Each side of the robot has two final drives that run in dust, and this part has to keep grit out of both. Datum: the outer face of the motor plate, outward positive, centred between two wheel axles 156 apart.

- Wheel rims, 80.4 diameter, end at -0.6. Each has 21 grooves for the track's teeth, 3.5 deep and 6.6 wide, open at that end.
- Wheel gears, 67.5 over the teeth, run from 0 to 7.5. Their 80.4 flanges follow, to 9.5.
- Motor pinions, 46.5 over the teeth, run from 0.5 to 7. They sit 24.1 either side of the middle, the left one 2.5 low and the right one 2.5 high. Motor shafts end at 9.
- The side panel's inner face is at 10.5. It has two 6 mm pegs, 2.2 long, 22 above and below the middle.
- The motor plate is 2.5 thick and 58 high, and stops 0.75 short of the wheel rims. It has a 6.2 hole 22 below the middle and an upright 6.2 slot 22 above.
- Two M2.5 screws pass at (24, -24.5) and (-24, 24.5).
- The track's teeth pass 37.2 from each axle, out to 7.

Four a year.

A rubbing seal would drag on every wheel, so I rely on narrow gaps. A hoop round each wheel gear lies between rim and flange, 1.1 from one and 0.5 from the other. Its bore clears the teeth by 0.75. With a 1.5 wall it is 72 across, which leaves 1.2 under the track's teeth.

Between the wheels the hoops join a block that fills the space from motor plate to side panel. The plate closes its inner side only as far as the wheels. Its own lid is 3 thick over the pinions, thinned to 1 along a channel where the motor shafts stick out.

The pinions' pockets reach about 11 past the plate's edge and over the wheel rims, where the open grooves, 3.5 deep and 6.6 wide, would lead grit straight to the pinions' teeth. The case can't close this gap itself, since it slides on over the pinions. So each pocket gets a shield of 0.2 steel sheet, glued to the plate's outer face after the wheel goes in and before the pinion. It runs from 34.5 to 46 from the wheel's axle, and its ends are cut to a 47.5 circle round the motor shaft, 0.4 inside the pocket. It covers the grooves and reaches 2.2 past their floors, 0.6 from the rim and 0.3 from the pinion, and clears the wheel gear's teeth by 0.75. To take a wheel out, its pinion is drawn off and the shield prised away, and a new shield is glued in afterwards.

Two pegs locate it on the motor plate, and sockets on the same centres take the panel's pegs. One socket is round and the other a slot, so small errors in spacing don't jam it. The panel's screws clamp it.

It is printed in PETG with the lid on the bed and supports under the hoops. It carries no drive load.

The model, in build123d:

```python
"""Gear case. Shuts in both final drives of a side: its hoops lie between each wheel and its flange, with narrow gaps against grit.
z counts outward from the robot's middle plane; the motor plate's outer face is at 83."""

import math
from build123d import *

WHEELBASE = 156
AXLE_X = WHEELBASE / 2
M25_CLEAR = 2.9
SLIP = 0.2
SLIDE = 0.3
SLOT_PLAY = 1  # a locating slot is so much longer than wide
WHEEL_OUT = 83
GEAR_OUT = 92.5
FLANGE_T = 2
PANEL_IN = 93.5
PANEL_OUT = 97
MOTOR_FACE = 80.5
PINION_IN = 83.5
PINION_W = 6.5
BAND = 3


def track_sizes(span, teeth, grooves, lug, **more):
    """A track as fitted: one pitch along the middle of its band, on the straights and on the wheels."""
    pitch = 2 * span / (teeth - grooves)
    middle = grooves * pitch / (2 * math.pi)
    return dict(span=span, teeth=teeth, grooves=grooves, inner=middle - BAND / 2, outer=middle + BAND / 2, top=middle + BAND / 2 + lug, **more)


MAIN = track_sizes(WHEELBASE, teeth=46, grooves=21, lug=8.5, lugs=21, tip=2.8, depth=3, neck=5, crown=10.5, phase=1, stretch=0.004)
WHEEL_D = 2 * MAIN["inner"]
CASE_GAP, CASE_WALL, CASE_LID, PEG_D = 0.75, 1.5, 1, 6  # gear case
PANEL_R = 29
MODULE = 1.5
WHEEL_TEETH = 43
MOTOR_TEETH = 29
MOTOR_REACH, MOTOR_DROP = MODULE * (WHEEL_TEETH + MOTOR_TEETH) / 2, 2.5
MOTOR_ANGLE = -math.degrees(math.asin(MOTOR_DROP / MOTOR_REACH))
MOTOR_X = AXLE_X - MOTOR_REACH * math.cos(math.radians(MOTOR_ANGLE))
UP = (0, 0, 1)
BOTH = (-1, 1)


def seat(x, y, z, way=UP):
    """A place whose z axis points the given way: where a screw's head bears."""
    return Plane((x, y, z), z_dir=way).location


CENTRE = [Location()]
CORNERS = {-1: Pos(-AXLE_X, 0, 0), 1: Pos(AXLE_X, 0, 0) * Rot(0, 0, 180)}
MOTOR_AXIS = Pos(AXLE_X - MOTOR_X, -MOTOR_DROP, 0)
MOTOR_AXES = [corner * MOTOR_AXIS for corner in CORNERS.values()]
CASE_PEGS = [Pos(0, 22 * y, 0) for y in BOTH]
PANEL_SCREWS = [seat(-24 * s, 24.5 * s, PANEL_OUT - 2) for s in BOTH]
PANEL_GRIP = PANEL_SCREWS[0].position.Z - MOTOR_FACE
CUT = Mode.SUBTRACT


def block(x0, x1, y0, y1, z0, z1, mode=Mode.ADD, at=CENTRE):
    with Locations(*[a * Pos((x0 + x1) / 2, (y0 + y1) / 2, (z0 + z1) / 2) for a in at]):
        Box(abs(x1 - x0), abs(y1 - y0), abs(z1 - z0), mode=mode)


def boss(at, d, z0, z1, mode=Mode.ADD):
    """A cylinder from z0 to z1 on the axis of each place."""
    with Locations(*[a * Pos(0, 0, (z0 + z1) / 2) for a in at]):
        Cylinder(d / 2, abs(z1 - z0), mode=mode)


def hole(at, d, z0, z1):
    boss(at, d, z0, z1, CUT)


def slot_section(d):
    return stadium((-SLOT_PLAY / 2, 0), (SLOT_PLAY / 2, 0), d)


def slot(at, d, z0, z1):
    """A locating hole drawn out along the x axis of each place."""
    for a in at:
        pad(a * slot_section(d), z0, z1, CUT)


def pad(sketch, z0, z1, mode=Mode.ADD, plane=Plane.XY):
    """Extrudes a sketch between two heights above a plane."""
    extrude(plane.offset(z0) * sketch, amount=z1 - z0, dir=plane.z_dir, mode=mode)


def stadium(a, b, width):
    with BuildSketch() as s:
        SlotCenterPoint(((a[0] + b[0]) / 2, (a[1] + b[1]) / 2), b, width)
    return s.sketch


def tip_diameter(module, teeth):
    return module * (teeth + 2)


def between_wheels(less=0):
    """What lies behind a side panel, clear of both wheels."""
    with BuildSketch() as s:
        Rectangle(WHEELBASE - 2 * PANEL_R - 4, 2 * (PANEL_R - less))
        with Locations(*[(x * AXLE_X, 0) for x in BOTH]):
            Circle(WHEEL_D / 2 + CASE_GAP + less, mode=CUT)
    return s.sketch


def peg_sockets(z0, z1):
    """The lower peg locates in a round hole, and the upper one clocks in a slot"""
    hole(CASE_PEGS[:1], PEG_D + SLIP, z0, z1)
    slot([CASE_PEGS[1] * Rot(0, 0, 90)], PEG_D + SLIP, z0, z1)


axles, room = list(CORNERS.values()), tip_diameter(MODULE, WHEEL_TEETH) + 2 * CASE_GAP
hoop_out = PINION_IN + PINION_W
with BuildPart() as p:
    pad(between_wheels(), WHEEL_OUT, PANEL_IN)
    block(-AXLE_X, AXLE_X, -PANEL_R, PANEL_R, PINION_IN, hoop_out)
    boss(axles, room + 2 * CASE_WALL, PINION_IN, hoop_out)
    hole(axles, room, WHEEL_OUT, PANEL_IN)
    # Pinion pockets; a 0.2 steel shield, glued to the motor plate, lies in each and covers the wheel's grooves
    hole(MOTOR_AXES, tip_diameter(MODULE, MOTOR_TEETH) + 2 * CASE_GAP + SLIDE, WHEEL_OUT, GEAR_OUT - FLANGE_T)
    pad(stadium(*[(at.position.X, at.position.Y) for at in MOTOR_AXES], 22), WHEEL_OUT, PANEL_IN - CASE_LID, CUT)
    boss(CASE_PEGS, PEG_D, MOTOR_FACE + SLIP, WHEEL_OUT)
    chamfer(p.edges().group_by(Axis.Z)[0], 0.5)
    peg_sockets(GEAR_OUT - FLANGE_T + 0.5, PANEL_IN)
    hole(PANEL_SCREWS, M25_CLEAR, -PANEL_GRIP, 0)

result = p.part
```
